Design the sliding inner half of a spring barrel that pushes a nail nipper's handles apart. Its outer end rocks up to 19° in a drilled socket, 3.7 mm across with a 118° cone, made for a 3 mm ball; that ball's centre is the datum. The other half is a soft stainless sleeve with an 8 mm H8 bore. With the tool latched, its mouth is 5.5 mm from the datum and its floor 19.9 mm; opening draws it 10.7 mm further off. A 6.5 mm coil, 17 mm long when latched, seats in the sleeve at 20.5 mm and pushes 25 N. The part must also stop the handles by landing on the sleeve's floor 0.55 mm beyond the latched position, taking up to 740 N, and be easy to shorten when the blades are resharpened. It slides at every cut and goes through steam; 5,000 a year.

The stop fixes the length: 19.9 − 0.55 = 19.35 mm from the ball's centre to the rim. The rim is a plain open end, so a fitter can stone it back after sharpening.

Sliding against soft stainless invites galling, so I turn this half from 420, harden it to 48 HRC, then grind and polish it. The body is 7.96 mm, with 0.04 mm of play in the bore.

A 6.7 mm pocket down to 3.5 mm holds the coil and gives it its 17 mm. This leaves a wall of 0.63 mm. After the 0.3 mm outer chamfer the rim has about 7.3 mm² of flat, so 740 N presses with 100 MPa. Toward the socket the part steps down to 5.2 mm and then to the 3 mm ball end, so that it can rock. The floor round the 5.2 mm step is 0.7 mm thick and needs a proof test.

CAD program (CadQuery, mm):

```python
"""Barrel plunger."""

import cadquery as cq

BALL_D = 3
BALL_Y = 12
BORE_D, BORE_FLOOR, BORE_PLAY = 8, 4.1, 0.04
POCKET_D, POCKET_FLOOR = 6.7, 3.5
STOP_GAP = 0.55  # while latched
PLUNGER_STEPS = [(BALL_D, 1.7), (5.2, 2.8), (BORE_D - BORE_PLAY, 2 * BALL_Y - BORE_FLOOR - STOP_GAP)]
BREAK = 0.3

plunger = cq.Workplane("XY").sphere(BALL_D / 2, angle1=-90, angle2=0)
start = 0
for d, end in PLUNGER_STEPS:
    step = cq.Workplane("XY", origin=(0, 0, start)).circle(d / 2).extrude(end - start)
    if start:
        step = step.faces("<Z").edges().chamfer(BREAK)
    plunger = plunger.union(step)
    start = end

result = (
    plunger.faces(">Z").edges().chamfer(BREAK)
    .faces(">Z").workplane(origin=(0, 0, 0)).hole(POCKET_D, start - POCKET_FLOOR)
)
```
